Both ends of a 15 mm wide toothed belt lie in the teeth of a slider, and something must keep them there while the belt pulls at up to about 210 N an end. The slider is 100 long and has two posts, 25 wide, at its ends, with M3 threads at 41 mm either side of the middle along the belt and 10 mm either side across it. The belt's back stands 0.2 mm above the posts. All this runs in the mouth of a profile, 26 mm wide, whose outer face lies 4.7 mm above the posts. A wider table is bolted on top by the same threads and must clear that face by at least 1 mm. Yearly need: 100.

The slider's teeth take the belt's pull, so this part only has to press the belt down and space the table. A flat plate does both, sawn from 6061-T6 bar and drilled.

- **Thickness, 6 mm:** the top then stands 6 - 4.7 = 1.3 mm outside the profile, which keeps the table clear.
- **Width, 25 mm:** it matches the posts and leaves 0.5 mm on each side in the mouth.
- **Length, 100 mm:** it rests on both posts and covers all the teeth between them.
- **Grip:** tightened onto the posts, it squeezes the belt by the 0.2 mm that stands proud. The posts limit the squeeze, so the screws can be tightened fully.
- **Holes:** four of 3.4 mm let long M3 screws pass from the table to the slider. They leave only 0.8 mm to the edge, enough for a plate that is pressed and not pulled.

CAD program (build123d, mm):

```python
"""Belt clamp."""

from build123d import *

UP = (0, 0, 1)
RIGHT = (1, 0, 0)
REAR = (0, 1, 0)
SIDES = (-1, 1)
CUT = Mode.SUBTRACT


def corners(along, across):
    return [(a * along / 2, b * across / 2) for a in SIDES for b in SIDES]


CLEARANCE = {3: 3.4, 4: 4.5, 5: 5.5, 6: 6.6, 8: 9}
PLATE_CORNER = 2
SLIDER = (100, 29, 3)
SLIDER_POST = (13, 25, 6.8)
CLAMP, CLAMP_HOLES = (SLIDER[0], SLIDER_POST[1], 6), corners(82, 20)


def at(x, y, z, up=UP, along=None):
    """A place whose z points along up and whose x points along `along`."""
    return Plane((x, y, z), x_dir=along or (REAR if up[0] else RIGHT), z_dir=up).location


def both(width):
    return -width / 2, width / 2


def block(xs, ys, zs, corner=0, mode=Mode.ADD):
    """A box between limits, its upright edges rounded."""
    solid = Solid.make_box(xs[1] - xs[0], ys[1] - ys[0], zs[1] - zs[0], Plane((xs[0], ys[0], zs[0])))
    add(solid.fillet(corner, solid.edges().filter_by(Axis.Z)) if corner else solid, mode=mode)


def boss(d, length, starts=((0, 0, 0),), way=UP, mode=Mode.ADD):
    with Locations(*[at(*p, way) for p in starts]):
        Cylinder(d / 2, length, align=(Align.CENTER, Align.CENTER, Align.MIN), mode=mode)


def drill(d, depth, starts=((0, 0, 0),), way=UP):
    boss(d, depth, starts, way, CUT)


def on_z(points, z=0):
    return [(x, y, z) for x, y in points]


def plate(size, corner=PLATE_CORNER):
    block(both(size[0]), both(size[1]), (0, size[2]), corner)


with BuildPart() as clamp:
    plate(CLAMP, 0)
    drill(CLEARANCE[3], CLAMP[2], on_z(CLAMP_HOLES))

result = clamp.part
```
